A self-driving vehicle needs a cross wall before and behind its pair of driven wheels, 100 a year, to tie the chassis together. Measured from the ground and the centreline, the wall stands on a floor plate at 35 mm and meets upright plates at x = ±135 to 140, 12 mm castor shelves at 100 to 112 mm high and out to x = ±289, and lugs at x = ±310 that reach up to 74 mm. The front wall also carries pivot lugs at x = ±195 and ±285, up to 73 mm high. Through the rear one pass suspension arms 12 mm thick at x = ±214, to be stopped when their edges reach 46 and 115 mm. Above each a spring bracket, on two M5 screws 28 mm apart at 206 mm high, pushes up with 265 N at 28 mm from the wall. Cables pass in 40 mm grommets at x = ±160, 155 mm high, and the next plate above is at 262 mm. The drive motors' cables cross the front wall within 60 mm of the centreline, about 150 mm high, and on each wall one more cable is tied to the top edge there.

The wall has to join all its neighbours and also act as the suspension's stop, so it is one flat profile: 5 mm S235, laser-cut and then welded in. No bend is needed, and one shape serves both places.

It is 620 mm wide at the foot, where it meets the lugs, and narrows to 570 mm just above the shelves. Each tail runs in a slot 15 mm wide, which leaves 1.5 mm a side. The slot's ends, at 45.8 and 114.6 mm, are the stops, so no separate buffers are needed.

Over each slot an ear rises to 218 mm to take the bracket's two tapped M5 holes. The spring bends it with 265 x 0.028 = 7.4 N m. Across the ear's 60 mm that is 30 MPa, so 5 mm is enough, and it also gives the M5 thread a full diameter of depth.

A 220 x 70 mm window opens the middle, under a 10 mm bar. The grommet holes lie outside it.

The part in CadQuery (millimetres):

```python
"""Bulkhead, drawn lying flat: x runs from the centreline, y is the height above the ground, and z goes through the plate."""

import math
import cadquery as cq

BASE_W = 636
BAND_T = 3
PLATE_T = 5
SHELF_T = 12
FLOOR_Z = 30
BAY_Y = 125
BULKHEAD_X, BULKHEAD_TOP, TIE_BAR, CABLE_WAY = 285, 200, 10, (160, 155)
BAND_LUG = (44, 44)
WHEEL_D = 160
ROCKER_X = 208
ROCKER_T = 12
ROCKER_TAIL = 24
PIVOT_Y = -102
PIVOT_Z = 45
ROCKER_SWING = 5.5
SPRING = (3.5, 36, 82, 136)
SPRING_CUP = (38, 3, 8)
BRACKET_W = 50
BRACKET_H = 38
BRACKET_HOLES = (28, 26)
GROMMET = (40, 32)
CASTOR_H = 100  # total height, floor to plate top

FLOOR_TOP = FLOOR_Z + PLATE_T
SHELF_TOP = CASTOR_H + SHELF_T
AXLE_Z = WHEEL_D / 2
LUG_X = BASE_W / 2 - BAND_T - PLATE_T
ROCKER_MID = ROCKER_X + ROCKER_T / 2
SPRING_FOOT = AXLE_Z + ROCKER_TAIL / 2 + SPRING_CUP[1]
BRACKET_Z = SPRING_FOOT + SPRING[2] + SPRING_CUP[1]


def bracket_screws(side):
    return [(side * ROCKER_MID + s * BRACKET_HOLES[0] / 2, BRACKET_Z + BRACKET_HOLES[1]) for s in (1, -1)]


def tail_stop(side):
    """The height at which the rocker's tail meets the bulkhead, rising (1) or dropping (-1)."""
    swing = math.radians(ROCKER_SWING)
    return PIVOT_Z + side * (BAY_Y + PLATE_T - PIVOT_Y) * math.tan(swing) + (AXLE_Z + side * ROCKER_TAIL / 2 - PIVOT_Z) / math.cos(swing)


ear, inner, outer = BRACKET_Z + BRACKET_H, ROCKER_MID - BRACKET_W / 2 - 5, ROCKER_MID + BRACKET_W / 2 + 5
half = [(LUG_X, FLOOR_TOP), (LUG_X, FLOOR_Z + BAND_LUG[1]), (BULKHEAD_X, SHELF_TOP + 6), (BULKHEAD_X, BULKHEAD_TOP - 30), (outer, ear), (inner, ear), (inner - 18, BULKHEAD_TOP)]
slot_y = (tail_stop(1) + tail_stop(-1)) / 2

window = (
    cq.Workplane("XY")
    .box(220, 70, PLATE_T, centered=(True, True, False))
    .edges("|Z")
    .fillet(10)
    .translate((0, BULKHEAD_TOP - TIE_BAR - 35, 0))
)

bulkhead = (
    cq.Workplane("XY")
    .polyline(half + [(-x, z) for x, z in half[::-1]])
    .close()
    .pushPoints([(ROCKER_MID, slot_y), (-ROCKER_MID, slot_y)])
    .rect(ROCKER_T + 3, tail_stop(1) - tail_stop(-1))
    .pushPoints(bracket_screws(1) + bracket_screws(-1))
    .circle(5 / 2)
    .pushPoints([CABLE_WAY, (-CABLE_WAY[0], CABLE_WAY[1])])
    .circle(GROMMET[0] / 2)
    .extrude(PLATE_T)
    .cut(window)
)

result = bulkhead
```
